- Thumb button in the end of a drill's feed handle. Pressing it engages the power feed while the hand stays on the grip.
- Datum: the handle's end face, a 16 mm steel round with a 6.5 mm bore.
- Push rod: a 6.35 mm round that comes out of that bore and ends in a 2 mm undercut and 7 mm of M6 thread, which start 3 mm above the datum at rest.
- Travel: 3 mm. The button must stop on the handle's end face, so that the thumb's force doesn't go into the switch.
- Grip: surrounds the button with a recess 20.6 mm in diameter, whose rim is 7 mm above the datum. The button must still be easy to reach when pressed.
- Thumb force: about 50 N.
- Hands are oily, and coolant splashes.
- It should be easy to tell from the black grip.
- 900 pieces a year.

For 900 pieces a year I turn the button from acetal rod; a mould would not pay at that number. Acetal stands oil and coolant, and green stock sets it off from the black grip without paint.

It is 20 mm in diameter, which leaves 0.3 mm all round in the grip's recess. The flat foot lands on the handle's end after 3 mm and takes the thumb's force there.

The height is 17 mm. At rest the top stands 13 mm above the grip's rim, and 10 mm when pressed, so the thumb can always follow it down. The upper edge is rounded to 3 mm because the thumb rolls over it. The top has a conical dimple of 8 mm.

The M6 thread is 9 mm deep, as long as the rod's end, so the foot seats against the rod's full diameter. The rod's 7 mm of thread engages over 1.2 diameters, ample in plastic for a rod that is only pushed and returned.

The model, in FreeCAD:

```python
"""Handle button. z = 0 is its foot, which at rest is 3 mm above the handle's end face; z points to the thumb."""

import FreeCAD as App
import Part
from FreeCAD import Vector

PITCH = {3: 0.5, 4: 0.7, 5: 0.8, 6: 1, 8: 1.25, 10: 1.5, 12: 1.75, 16: 2}
HANDLE_BUTTON_H = 17
DIMPLE_D = 8
ROD_SCREW = 6
ROD_THREAD = 9


def tapped(d, depth):
    """A blind thread at its major diameter, with the core hole three pitches deeper."""
    core, floor = (d - PITCH[d]) / 2, depth + 3 * PITCH[d]
    thread = Part.makeCylinder(d / 2, depth)
    core_hole = Part.makeCylinder(core, floor)
    tip = Part.makeCone(core, 0, 0.6 * core, Vector(0, 0, floor))
    return thread.multiFuse([core_hole, tip]).removeSplitter()


part = Part.makeCylinder(10, HANDLE_BUTTON_H)
rim = [e for e in part.Edges if abs(e.CenterOfMass.z - HANDLE_BUTTON_H) < 1e-6]
part = part.makeFillet(3, rim)

dimple_depth = 0.3 * DIMPLE_D
dimple = Part.makeCone(0, DIMPLE_D / 2, dimple_depth, Vector(0, 0, HANDLE_BUTTON_H - dimple_depth))
part = part.cut(dimple)
part = part.cut(tapped(ROD_SCREW, ROD_THREAD))

result = part.removeSplitter()
Part.show(result)
```
